Please design the lid over a prosthetic hand's palm. It carries the circuit board and a soft 1.5 mm skin, and students lift it off for repairs. Ten a year, indoor use; the frame under it carries the grip load.

Measure x from the wrist axis toward the thumb, y from the wrist face, z from the hand's back at that face.
- The frame's rim is at z 24.5, with a rebate 2 mm deep inside it.
- The frame has two catches with their undersides at z 23. Their edges stand 0.85 mm beside the points (4.2, 105.6), on the +x side, and (−13.7, 92.8), on the −x side.
- At the wrist there is a gap 30.4 mm wide between the frame's shoulders, with its floor at z 29.5 and the shoulders' tops at z 32.5. Two M3 clamp screws pass at x ±11, y 30.5. They close a cuff of two halves round the wrist, over this gap; it ends at y 34.5.
- The board is 49.4 x 40 mm and hangs at z 34.8, on M3 screws at (−24.8, 52.5), (17.5, 51.4), (17.5, 82.5) and (−23.5, 83.5).
- The thumb swings through the side between y 45 and 86, in as far as x 28.5. Its 4 mm pivot shaft lies along y at x 43, z 28.5; the shaft's end, at y 38.7, needs covering.
- The frame's lugs for the little, ring, middle and index fingers stand up through the palm's front at x −23.5, −4.5, 14.5 and 33.5, each pair 19.5 mm wide. They begin at y 102.5, 114, 122 and 116.5 and slope up from there; the lid must clear them.
- The skinned outside follows the palm surface we supply.

The lid has to come off often and hold a skin that will not glue well, so fastening decides its shape. It is printed in PLA with a wall of 1.8 mm, which with the 1.5 mm skin makes 3.3 mm.

At the wrist a tongue 30 mm wide and 3 mm thick lies under the clamp screws. Toward the fingers, two hooks 6 mm wide and 1.3 mm thick snap into the catches with barbs that reach 0.8 mm under them. The barbs have 45° ramps, so a pull releases them once the wrist screws are out and the cuff's upper half is off. The part is printed along y, so each hook bends within its layers, not across them.

The edge reaches 2 mm down into the rebate and locates the lid sideways. Holes through the wall widen from 3 to 4.4 mm toward the inside; silicone cast through them rivets the skin on. Four 7.5 mm posts take melted-in M3 inserts for the board. The thumb's side is cut away in a smooth notch, with an ear left over its pivot. The ear runs back to y 35 at its full height and width: tapered toward the wrist, its roof would start only at about y 44 and leave the last 5 mm of the shaft bare. This also leaves a wall behind the shaft's room: 2 mm at the top and 1.5 mm at the foot, where the room is wider. A second wall, 1.5 mm at the top and 1.1 mm at the foot, closes the room's outer side as far as y 46; without it the shaft would lie open to the side. Below, the room stays open, so that the lid lifts straight off the shaft.

The model, in build123d:

```python
"""Palm cover."""

import functools
import math
from build123d import *

FAR = 60  # a cut that runs right through the hand
CHAMFER = 0.3
PRINT_PLAY = 0.2
PIVOT_X = 43
PIVOT_Z = 28.5
THUMB_Y = 72
CUFF = [(0, -27.5, 27.5, 0, 20, 40.5, 40.5, 40.5, 0, 2, 2),
        (12, -27.5, 27.5, 0.5, 20, 40, 40, 40, 0, 2, 2),
        (20, -29, 29.5, 1.5, 22, 38.5, 38.5, 38.5, 0, 2.3, 2.2),
        (28, -31.5, 34.5, 3.5, 24.5, 36.5, 36, 36.5, 0, 4, 2.6),
        (34.5, -33, 37, 4.5, 25, 36.5, 36, 36.5, 0, 5, 2.7)]
PALM = [CUFF[-1],
        (45, -34.5, 39.5, 5.5, 25, 41, 39, 43, 0, 4, 2.8),
        (55, -37.5, 42.5, 7, 25, 46, 41, 48.5, 0, 3.5, 2.8),
        (65, -38.5, 44, 8.5, 25, 48, 41.5, 49.5, 6.5, 3.5, 2.9),
        (75, -38.5, 44.5, 10.5, 25, 47.5, 41.5, 48, 10, 3.6, 3.2),
        (87, -37.5, 44.5, 12.5, 25, 44.5, 41, 44.5, 6, 4.2, 3.8),
        (100, -37, 44.5, 14, 25, 39.5, 39.5, 41, 1.5, 6, 4.3),
        (113, -37, 44.5, 15, 25, 38.5, 38.5, 39, 0, 8, 4.5),
        (142, -37, 44.5, 17, 25, 38, 38, 38, 0, 8, 4.5)]
CRESTS, DIP_SPAN = (0, 0.65), (0.36, 0.72)  # shares of the half width over which heel and ball rise, and the ball falls again into the thumb's notch
CUFF_L, PALM_END = CUFF[-1][0], 150
WRIST_Z = 20
PARTING = 24.5
WALL, PALM_SKIN, REBATE, ROOM_START = 3.3, 1.5, 2, CUFF_L + 2.5
COVER_END = 116
COVER_FRONT = [(-42, 114), (-34.2, 114), (-34.2, 101), (-13.1, 101), (-13.1, 112.5), (3, 112.5), (5, 117.5), (21, 119.5), (25, COVER_END),
               (39, COVER_END), (40.6, 118), (40.6, 124), (48, 121)]
HORN_X = 39.5
THUMB_NOTCH = [(48, 45), (41.5, 48.5), (37.5, 52), (32.5, 56), (29.5, 60), (28.5, 65), (28.8, 72), (30.8, 77.6), (36, 82), (48, 86)]
EAR_X, EAR_TIP, EAR = 34, 48.1, [(35, 34.3, 29), (50, 34.3, 29.2)]  # its middle and its tip in x, and its sections: along, height, width
OIL_HOLE, OIL_HOLE_D = (42.1, 45.6), 1.6
PIVOT_ROOM = [(0, 43.6), (4.25, 47.85), (4.25, 48.5), (7.4, 49.2), (10.5, 55), (0, 65)]
# Across x, along y, up to z. The first is the room of the shaft's end, with a wall behind it and one outside; the second is open outward
PIVOT_PADS, DRAFT = [((40.6, 46.5), (37, 46.6), PIVOT_Z + 2.4), ((29.5, FAR - 5), (46.5, THUMB_Y), PIVOT_Z + 1)], 5
WING_START = 102  # beside the little finger the skin goes on alone, as a soft flap
SKIN_KEYS = {41: (-24, -12, 0, 12, 24), 50: (-12, 6, 29), 62: (-29, -14, 0, 20), 74: (-29, -14, 0, 22), 86: (-4, 9, 29),
             97: (-26, 10, 34), 108: (-8, -1), 110: (14, 31)}
SIDE_KEYS, SIDE_KEY_Z, SKIN_KEY_D = {-1: (42, 56, 70, 84), 1: (90, 101, 111)}, 29, (4.4, 3)
WINDOW_Y, WINDOW, WINDOW_R = 95, (8, 3.5), 0.8  # through skin and cover, behind the little finger
HOOKS = (4.2, 105.6, 1), (-13.7, 92.8, -1)  # x, y, side of the barb
HOOK_W = 6
HOOK_T = 1.3
HOOK_BARB = 0.8
CATCH_Z = 23
NECK_START, NECK_X, NECK_Z, NECK_R = 26.5, (-27, 29.5), (9.5, 32.5), (10, 6)  # corners below and above
NECK_END = ROOM_START + PRINT_PLAY
TONGUE_W, TONGUE_T = 30, 3  # the cover's share of the neck, under the cuff's screws
CUFF_SCREWS = (-11, 11)
CUFF_SCREW_Y = 30.5
M3_CLEAR = 3.4
STUD_D = 12
STUD_WALL = (10, 20)
BOARD_Z = 34.8
BOARD_SCREWS = (-24.8, 52.5), (17.5, 51.4), (17.5, 82.5), (-23.5, 83.5)
POST_D = 7.5
INSERT_D = 4
INSERT_L = 4


def turned(point, angle):
    c, s = math.cos(math.radians(angle)), math.sin(math.radians(angle))
    return point[0] * c - point[1] * s, point[0] * s + point[1] * c


FROM_BELOW = (Align.CENTER, Align.CENTER, Align.MIN)


def eased(rows, count):
    """Rows at even steps, on curves that pass through the given ones and never overshoot them."""
    steps = [math.dist(a, b) for a, b in zip(rows, rows[1:])]
    rates = [[(v - u) / h for u, v in zip(a, b)] for a, b, h in zip(rows, rows[1:], steps)]
    slopes = [rates[0], *([2 * p * q / (p + q) if p * q > 0 else 0 for p, q in zip(a, b)] for a, b in zip(rates, rates[1:])), rates[-1]]
    out = []
    for i in range(count):
        s, k = i * sum(steps) / (count - 1), 0
        while k < len(steps) - 1 and s > steps[k]:
            s, k = s - steps[k], k + 1
        t, h = s / steps[k], steps[k]
        out.append([(1 + 2 * t) * (1 - t) ** 2 * a + t * (1 - t) ** 2 * h * p + t * t * (3 - 2 * t) * b + t * t * (t - 1) * h * q
                    for a, b, p, q in zip(rows[k], rows[k + 1], slopes[k], slopes[k + 1])])
    return out


def oval(upper, lower, count):
    """Points round a unit oval; a fullness of 2 gives a circle, 6 nearly a square."""
    points = []
    for k in range(count):
        c, s = turned((1, 0), 360 * (k - 0.5) / count)
        n = upper if s > 0 else lower
        r = (abs(c) ** n + abs(s) ** n) ** (-1 / n)
        points.append((r * c, r * s))
    return points


def lofted(outlines):
    wires = []
    for outline in outlines:
        p, half = [Vector(q) for q in outline], len(outline) // 2
        out, back = (p[1] - p[-1]) / 2, (p[half + 1] - p[half - 1]) / 2
        halves = (p[:half + 1], [out, back]), (p[half:] + p[:1], [back, out])
        wires.append(Wire([Edge.make_spline(q, ways, parameters=list(range(half + 1)), scale=False) for q, ways in halves]))
    return Solid.make_loft(wires)


def hand_body(rows, inset=0.0):
    """The palm or the cuff as one solid, that far under its surface."""
    def ramp(a, span):
        return math.sin(min(max(a - span[0], 0) / (span[1] - span[0]), 1) * math.pi / 2) ** 2
    outlines = []
    for y, left, right, back, widest, heel, hollow, ball, dip, upper, lower in eased(rows, 2 * len(rows) - 2):
        points = []
        for a, b in oval(upper, lower, 32):
            top = hollow + ((ball if a > 0 else heel) - hollow) * ramp(abs(a), CRESTS) - dip * ramp(a, DIP_SPAN)
            height = top - widest if b > 0 else widest - back
            points.append(((left + right) / 2 + a * ((right - left) / 2 - inset), y, widest + b * (height - inset)))
        outlines.append(points)
    return lofted(outlines)


def digit_body(rows, inset=0.0, fullness=2.8):
    """A rounded solid along y, that far under its surface; a row may end in a fullness of its own."""
    return lofted([[(a * (width / 2 - inset), y, (back + palm) / 2 + b * ((palm - back) / 2 - inset)) for a, b in oval(*(own or 2 * [fullness]), 16)]
                   for y, back, palm, width, *own in eased(rows, 2 * len(rows))])


def block(x, y, z):
    """A box between two values on each axis."""
    (x0, x1), (y0, y1), (z0, z1) = sorted(x), sorted(y), sorted(z)
    return Solid.make_box(x1 - x0, y1 - y0, z1 - z0, Plane((x0, y0, z0)))


def rod(d, start, end):
    way = Vector(end) - Vector(start)
    return Solid.make_cylinder(d / 2, way.length, Plane(Vector(start), z_dir=way))


def bore(d, start, end, lead_in=CHAMFER):
    """A hole with a lead-in at its start."""
    mouth = Plane(Vector(start), z_dir=Vector(end) - Vector(start))
    return rod(d, start, end).fuse(Solid.make_cone(d / 2 + lead_in, d / 2, lead_in, mouth))


def both(half):
    return -half, half


@functools.cache
def palm_body(inset=0.0):
    return hand_body(PALM, inset)


@functools.cache
def palm_room():
    return palm_body(WALL) & block(both(FAR), (ROOM_START, PALM_END), (0, FAR))


def neck(play=0.0, end=CUFF_L + 1):
    """The spigot on which the cuff sits."""
    with BuildPart() as spigot:
        with BuildSketch(Plane.XZ.offset(play - NECK_START)) as section:
            with Locations((sum(NECK_X) / 2, sum(NECK_Z) / 2)):
                Rectangle(NECK_X[1] - NECK_X[0] + 2 * play, NECK_Z[1] - NECK_Z[0] + 2 * play)
            for side, radius in zip((0, -1), NECK_R):
                fillet(section.vertices().group_by(Axis.Y)[side], radius + play)
        extrude(amount=NECK_START - play - end)
    return spigot.part


@functools.cache
def wrist_holes():
    with BuildPart() as holes:
        add(bore(STUD_D + PRINT_PLAY, (0, STUD_WALL[0], WRIST_Z), (0, CUFF_L + 4, WRIST_Z)))
        for x in CUFF_SCREWS:
            add(rod(M3_CLEAR, (x, CUFF_SCREW_Y, 0), (x, CUFF_SCREW_Y, FAR)))
    return holes.part


CATCH_EDGE = HOOK_T / 2 + PRINT_PLAY
HOOK = [(-HOOK_T / 2, 30), (-HOOK_T / 2, -3.2), (HOOK_T / 2, -3.2), (CATCH_EDGE + HOOK_BARB, -HOOK_BARB - 0.6),
        (CATCH_EDGE + HOOK_BARB, -HOOK_BARB - 0.1), (HOOK_T / 2, PRINT_PLAY - 0.1), (HOOK_T / 2, 30)]


def tongue_room(play=0.0):
    """The gap between the frame's shoulders at the wrist."""
    return block(both(TONGUE_W / 2 + play), (NECK_START + PRINT_PLAY - play, NECK_END), (NECK_Z[1] - TONGUE_T, FAR))


def cover_tongue():
    return neck() & tongue_room()


def neck_way():
    """The arch in the cover's rear wall."""
    return (neck(PRINT_PLAY, NECK_END) & block(both(FAR), (NECK_START + PRINT_PLAY, FAR), (0, FAR))) - tongue_room()


@functools.cache
def cover_outline():
    """The cover's outline, seen from above."""
    with BuildPart() as plan:
        with BuildSketch() as outline:
            with BuildLine():
                Polyline(THUMB_NOTCH[0], (THUMB_NOTCH[0][0], 0), (COVER_FRONT[0][0], 0), *COVER_FRONT, THUMB_NOTCH[-1])
                Spline(*THUMB_NOTCH)
            make_face()
            fillet([v for v in outline.vertices() if v.Y == COVER_FRONT[2][1]], 4)
            fillet([v for v in outline.vertices() if (v.X, v.Y) in COVER_FRONT[5:11]], 2)
        extrude(amount=FAR, dir=(0, 0, 1))
    return plan.part


@functools.cache
def pivot_room():
    with BuildPart() as room:
        with BuildSketch(Plane.XY.offset(PIVOT_Z)):
            with Locations((PIVOT_X, 0)):
                Polygon(*PIVOT_ROOM, align=None)
        revolve(axis=Axis((PIVOT_X, 0, PIVOT_Z), (0, 1, 0)))
        for (inner, outer), (start, end), top in PIVOT_PADS:
            with BuildSketch(Plane.XY.offset(top)):
                with Locations((inner, start)):
                    Rectangle(outer - inner, end - start, align=(Align.MIN, Align.MIN))
            extrude(amount=PARTING - REBATE - 1 - top, taper=-DRAFT)
    return room.part


def swelling(x, rows):
    """It stands on the parting, and runs along y."""
    return digit_body([(y, 2 * PARTING - top, top, width) for y, top, width in rows], fullness=4.5).moved(Pos(x, 0, 0))


def wing(start):
    return block((-FAR, COVER_FRONT[1][0] + 2), (start, PALM_END), (0, FAR))


@functools.cache
def cover_body():
    """The palm under its skin."""
    return palm_body(PALM_SKIN) - wing(WING_START) - block((HORN_X - 1, FAR), (COVER_END, PALM_END), (0, FAR))


@functools.cache
def cover_ear():
    """The heel's ear, which reaches over the thumb's pivot shaft."""
    return swelling(EAR_X, EAR) & block((EAR_X, EAR_TIP), (0, FAR), (PARTING + PRINT_PLAY, FAR))


@functools.cache
def skin_keys():
    """What the skin fills in the cover's wall; each stands a little into the palm's room and into the skin."""
    def on_wall(origin, direction):
        point, normal = max(palm_body(WALL).find_intersection_points(Axis(origin, direction)), key=lambda hit: hit[0].dot(Vector(direction)))
        return Plane(point - normal * 0.6, z_dir=normal, x_dir=normal.cross(Vector(0, 1, 0)))
    walls = [on_wall((x, y, 0), (0, 0, 1)) for y, xs in SKIN_KEYS.items() for x in xs]
    walls += [on_wall((0, y, SIDE_KEY_Z), (side, 0, 0)) for side, ys in SIDE_KEYS.items() for y in ys]
    head, stem = (d / 2 for d in SKIN_KEY_D)
    with BuildPart() as key:
        with BuildSketch(Plane.XZ):
            Polygon((0, 0), (head, 0), (head, WALL / 4), (stem, WALL / 4 + head - stem), (stem, WALL - 0.3), (0, WALL - 0.3), align=None)
        revolve(axis=Axis.Z)
    return [key.solid().moved(wall.location) for wall in walls]


def side_window():
    with BuildPart() as window:
        with BuildSketch(Plane.YZ.offset(-FAR)):
            with Locations((WINDOW_Y, SIDE_KEY_Z)):
                RectangleRounded(*WINDOW, WINDOW_R)
        extrude(amount=FAR / 2)
    return window.part


@functools.cache
def make_palm_cover():
    with BuildPart(mode=Mode.PRIVATE) as hanging:
        for x, y in BOARD_SCREWS:
            add(rod(POST_D, (x, y, BOARD_Z), (x, y, FAR)))
        for x, y, side in HOOKS:
            with BuildSketch(Plane.XZ.offset(-y)):
                Polygon(*[(x + side * a, CATCH_Z + z) for a, z in HOOK], align=None)
            extrude(amount=HOOK_W / 2, both=True)
        add(palm_body(WALL - 0.8), mode=Mode.INTERSECT)
    with BuildPart() as cover:
        add(cover_body())
        add(cover_outline(), mode=Mode.INTERSECT)
        add(cover_ear())
        add(pivot_room(), mode=Mode.SUBTRACT)
        add(block(both(FAR), (0, PALM_END), (0, PARTING - REBATE)), mode=Mode.SUBTRACT)
        add(block(both(FAR), (0, ROOM_START + PRINT_PLAY), (0, PARTING)), mode=Mode.SUBTRACT)
        add(palm_room(), mode=Mode.SUBTRACT)
        add(neck_way(), mode=Mode.SUBTRACT)
        add(cover_tongue())
        add(hanging.part)
        add(wrist_holes(), mode=Mode.SUBTRACT)
        add(skin_keys(), mode=Mode.SUBTRACT)
        add(side_window(), mode=Mode.SUBTRACT)
        with Locations((*OIL_HOLE, PIVOT_Z)):
            Cylinder(OIL_HOLE_D / 2, 10, align=FROM_BELOW, mode=Mode.SUBTRACT)
        for x, y in BOARD_SCREWS:
            add(rod(INSERT_D, (x, y, BOARD_Z), (x, y, BOARD_Z + INSERT_L + 0.6)), mode=Mode.SUBTRACT)
    return cover.part


result = make_palm_cover()
```
